An infrared ranger looks out through a flat window. Light reflected inside that window can reach the receiver and read as an obstacle, so something must part the two.

- Ranger face: 5.4 mm wide. Emitter and receiver are each 4 mm across, with centres 9 mm apart; neither may be covered.
- The window's inner face lies 3 mm above the ranger's face.
- The opening between them is 17.6 by 5.6 mm.
- Ranger and window must not be pressed hard; their spacing varies by a few tenths of a millimetre.
- It stays put while the window is fitted.
- Five rangers in each aircraft need one: 100,000 a year.

The barrier must touch both faces without loading them, whatever the tolerance. Soft black foam does that and absorbs the light. A plain block can be cut from self-adhesive sheet on a steel-rule die, with no mould.

It is 4 mm thick for a 3 mm gap, so it is squeezed by a quarter and stays in contact if the gap grows a little. Between the two apertures there is 9 − 4 = 5 mm. The block is 3.5 mm wide, which leaves 0.75 mm on each side and still parts the two. A steel-rule die cuts soft foam to about ±0.4 mm, or 0.2 mm a side, and a hand places it to about 0.3 mm, so at worst 0.75 − 0.2 − 0.3 = 0.25 mm is left for the foam to bulge as it is squeezed. A block 4.6 mm wide would leave only 0.2 mm on each side, and could cover the edge of an aperture by 0.2 + 0.3 − 0.2 = 0.3 mm. Its length of 5.4 mm matches the ranger's face and passes through the 5.6 mm opening, so little light can get round the ends.

CAD program (OpenSCAD, mm):

```openscad
// Light barrier. Black foam, pressed by the window, keeps its echo from the ranger's receiver

$fn = 96;

RANGER_W = 8;
// foam between a ranger's emitter and receiver, squeezed by a quarter
BARRIER_W = 3.5;
BARRIER_T = 4;

w = BARRIER_W;
h = RANGER_W - 2.6;
thick = BARRIER_T;

translate([-w / 2, -h / 2, 0])
    cube([w, h, thick]);
```
